- Job: cool a vision computer that gives off 10 W inside a drone's body. Its face should stay within 40 K of the passing air.
- Datum: the middle of the computer's upper face, which is 44 x 50 mm, the 50 along the air flow.
- Two M3 threads, 5 mm deep, lie on the centre line 20 mm ahead of and behind the datum.
- The air duct around it is 52.4 mm wide at the datum's level, and its roof is 11.2 mm above the datum at the lowest.
- A fan rated at 11 m³/h in free air blows along the duct.
- A foam seal surrounds the computer, with a 45 x 51 mm opening. It must be pressed down by a flat rim at least 2.5 mm wide, level with the datum.
- Damp air, no spray. 1,000 a year.

Air flows one way and the section never changes along it, so I saw the sink from a 6063 extrusion, drill it and anodise it.

It is 52 mm wide and 56 mm long. That covers the seal's opening by 3.5 mm at the sides and 2.5 mm at the ends, and the flat underside presses the foam. At 11 mm high it just clears the duct's roof.

Ten fins, 1.2 mm thick and 8.5 mm tall, stand on a 2.5 mm base with gaps of about 4 mm. They and the base offer some 0.0108 m² to the air. With a cautious 30 W/m²K the rise is 10 / (0.0108 x 30) = 31 K, inside the limit.

The middle gap is 6.8 mm wide, so the 5.5 mm heads of the two M3 screws fit between the fins. Their holes are 3.4 mm.

The part in CadQuery (millimetres):

```python
"""Heat sink."""

import cadquery as cq

SIDES = (-1, 1)
M3_CLEAR = 3.4
SINK_SCREW_Y = 20
SINK_W, SINK_LONG, SINK_H, SINK_BASE, FIN_T, FINS = 52, 56, 11, 2.5, 1.2, (4, 9.4, 14.8, 20.2, 25.4)

sink = (
    cq.Workplane("XY")
    .rect(SINK_W, SINK_LONG)
    .extrude(SINK_BASE)
)

fins = (
    cq.Workplane("XY", origin=(0, 0, SINK_BASE))
    .pushPoints([(s * x, 0) for s in SIDES for x in FINS])
    .rect(FIN_T, SINK_LONG)
    .extrude(SINK_H - SINK_BASE)
)

sink = (
    sink.union(fins)
    .faces("<Z")
    .workplane(origin=(0, 0, 0))
    .pushPoints([(0, s * SINK_SCREW_Y) for s in SIDES])
    .hole(M3_CLEAR)
)

result = sink
```
